Below a vacuum chamber the wide pump port has to narrow to a tube. Design the piece that does this and seals against the chamber's base.

Depths count from the base's underside. The port is 132 mm across, with a concentric recess of 136.1 mm, 2.5 mm deep. Six M6 threads lie on a 162 mm circle. The seal is an O-ring of 138 mm bore and 4 mm cord, squeezed by 20 to 28% with metal touching metal. The tube, of 304, is 76 mm outside and 70 mm inside; its upper end lies 24 mm down, centred on the port, and is to be welded on.

Fittings and clamps fill the space from radius 92 mm outward. About 100 N of valves hang from the tube. Spent silane, ammonia and fluorine compounds pass through at around 1 mbar, and the base is at 60 °C. 25 a year.

304 welds to the tube and stands the gases. The piece is turned from a ring, so lip, cone and socket share one axis.

- **Lip:** 136 mm across and 2 mm high. It centres the piece in the 136.1 mm recess and ends 0.5 mm short of the recess's floor, so the flange seats first.
- **Cone:** it narrows from 132 to 70 mm within 19 mm of height and ends flush with the tube's bore. The wall is about 8 mm thick.
- **Socket:** 76.2 mm across and 4 mm deep, with its floor 24 mm down. It holds the tube in line for welding.
- **Flange:** 178 mm across and 12 mm thick, which leaves 3 mm to the fittings. Six 6.6 mm holes, drilled in a jig, take the M6 screws.
- **Seal groove:** turned 5 mm wide and 3.1 mm deep, between lip and screws. The tool's marks then run round with the O-ring; a milling cutter's would cross it and leak. It squeezes the 4 mm cord by 22.5%.

After welding the steel is passivated.

The part in FreeCAD (millimetres):

```python
"""Spool funnel. Narrows the pump port; its lip centres it under the chamber base, at z = 0."""

import FreeCAD as App
import Part
from FreeCAD import Vector
from math import cos, radians, sin

Z = Vector(0, 0, 1)
ORIGIN = Vector(0, 0, 0)
CLEAR = {3: 3.4, 4: 4.5, 5: 5.5, 6: 6.6, 8: 9, 10: 11}
GROOVE = {1.5: (1.9, 1.15), 3: (3.8, 2.3), 4: (5, 3.1), 5: (6.2, 3.85)}  # O-ring cord: groove width, depth
ISO_RECESS = 70
ISO_TUBE = 76
PUMP_PORT_D = 132
SPOOL_SEAL = (138, 4)
SPOOL_FLANGE_T = 12
SPOOL_CIRCLE = 162
FUNNEL_H, FUNNEL_SOCKET, SPOOL_PILOT_D = 28, 4, 136


def polar(r, angle, z=0):
    return Vector(r * cos(radians(angle)), r * sin(radians(angle)), z)


def bolt_circle(d, count, z=0, start=0):
    return [polar(d / 2, start + 360 * k / count, z) for k in range(count)]


def turn(profile):
    """Revolves (radius, z) corners about z."""
    points = [Vector(r, 0, z) for r, z in profile]
    section = Part.Face(Part.makePolygon(points + points[:1]))
    return section.revolve(ORIGIN, Z, 360)


def drill(part, d, mouths, way, depth):
    return part.cut([Part.makeCylinder(d / 2, depth, mouth, way) for mouth in mouths])


def seal_groove(part, seal, mouth, way):
    bore, cord = seal
    width, depth = GROOVE[cord]
    groove = Part.makeCylinder(bore / 2 + width, depth, mouth, way)
    groove = groove.cut(Part.makeCylinder(bore / 2, depth, mouth, way))
    return part.cut(groove)


rim, mouth, pilot, socket = SPOOL_CIRCLE / 2 + 8, PUMP_PORT_D / 2, SPOOL_PILOT_D / 2, ISO_TUBE / 2 + 0.1
floor = FUNNEL_SOCKET - FUNNEL_H
funnel = turn([(socket, -FUNNEL_H), (socket + 4, -FUNNEL_H), (mouth, -SPOOL_FLANGE_T), (rim - 1, -SPOOL_FLANGE_T), (rim, 1 - SPOOL_FLANGE_T), (rim, 0), (pilot, 0), (pilot, 1.5), (pilot - 0.5, 2),
               (mouth, 2), (mouth, -3), (ISO_RECESS / 2, floor + 2), (ISO_RECESS / 2, floor), (socket, floor)])
funnel = seal_groove(funnel, SPOOL_SEAL, ORIGIN, -Z)
funnel = drill(funnel, CLEAR[6], bolt_circle(SPOOL_CIRCLE, 6, 0, 45), -Z, SPOOL_FLANGE_T)

result = funnel
Part.show(result)
```
